A 500 W tubular heater at about 300 °C hangs in an incubator's air duct, facing a wall of polyurethane foam, and this part must keep its radiation off that wall while air still rises past both. Measured from the middle of the heater's top, at the underside of the steel flange that carries it, the 8.5 mm tube spreads 129 mm to either side and hangs down 280 mm; its two M14 glands pass up through the flange 125 mm to either side, with the M4 stud of a thermal cut-out midway between them. The foam wall stands 43 mm from the heater's plane at the top and comes nearer by 1° downward, and the fans that feed the duct begin 347 mm down. One is fitted per machine, 600 a year.

The shield needs to stand between tube and foam, with air on both sides to carry its heat away. An L of sheet does that: a 41 mm leg under the flange and a 310 mm leg hanging down.

The hanging leg leaves 21.5 mm to the tube. Behind it, 16 mm remain to the wall at the top and about 10.5 mm at the bottom. It is 320 mm wide and reaches some 30 mm past the tube at both sides and below, so no part of the heater faces the wall squarely. Slanting rays still pass its edges and meet the wall from about 12 mm outside them, but there the tube fills no more than about 4% of the wall's view. Its lower edge ends 37 mm above the fans and leaves their stream free.

The short leg has two 14.5 mm holes and one of 4.5 mm. The heater's glands and the cut-out's stud pass through them and clamp the shield to the flange, so it needs no screws of its own.

I use 1.21 mm stainless 304, which stands the heat without paint that could burn off. It is laser-cut and bent once.

CAD program (CadQuery, mm):

```python
"""Heat shield. Hangs under the steel flange, on the heater's glands.

Drawn in the machine's coordinates, z up: the middle of the heater's top, at the flange's
underside, is at (242, 320, 736.79), and the foam wall lies toward +x.
"""

import cadquery as cq

RIM_Z = 738
SHEET = 1.21
CLEAR = {3: 3.4, 4: 4.5, 5: 5.5, 6: 6.6, 8: 9}
AIR_R = 1.6
HEATER = (242, 320)
HEATER_SPAN = 250
SHIELD_X, SHIELD_W, SHIELD_H = (228, 269), 320, 310  # between the heater and the foam wall
FLANGE_Z = RIM_Z - SHEET


def about(middle, length):
    return middle - length / 2, middle + length / 2


SHIELD_HOLES = [*[((HEATER[0], y), 14.5) for y in about(HEATER[1], HEATER_SPAN)], (HEATER, CLEAR[4])]

outer_r = AIR_R + SHEET
shield = (
    cq.Workplane("XZ", origin=(0, HEATER[1], 0))
    .moveTo(SHIELD_X[0], FLANGE_Z)
    .lineTo(SHIELD_X[1] - outer_r, FLANGE_Z)
    .tangentArcPoint((outer_r, -outer_r))
    .lineTo(SHIELD_X[1], FLANGE_Z - SHIELD_H)
    .lineTo(SHIELD_X[1] - SHEET, FLANGE_Z - SHIELD_H)
    .lineTo(SHIELD_X[1] - SHEET, FLANGE_Z - outer_r)
    .tangentArcPoint((-AIR_R, AIR_R))
    .lineTo(SHIELD_X[0], FLANGE_Z - SHEET)
    .close()
    .extrude(SHIELD_W / 2, both=True)
)
for place, d in SHIELD_HOLES:
    shield = shield.cut(
        cq.Workplane("XY", origin=(*place, FLANGE_Z - 2 * SHEET)).circle(d / 2).extrude(3 * SHEET)
    )

result = shield
```
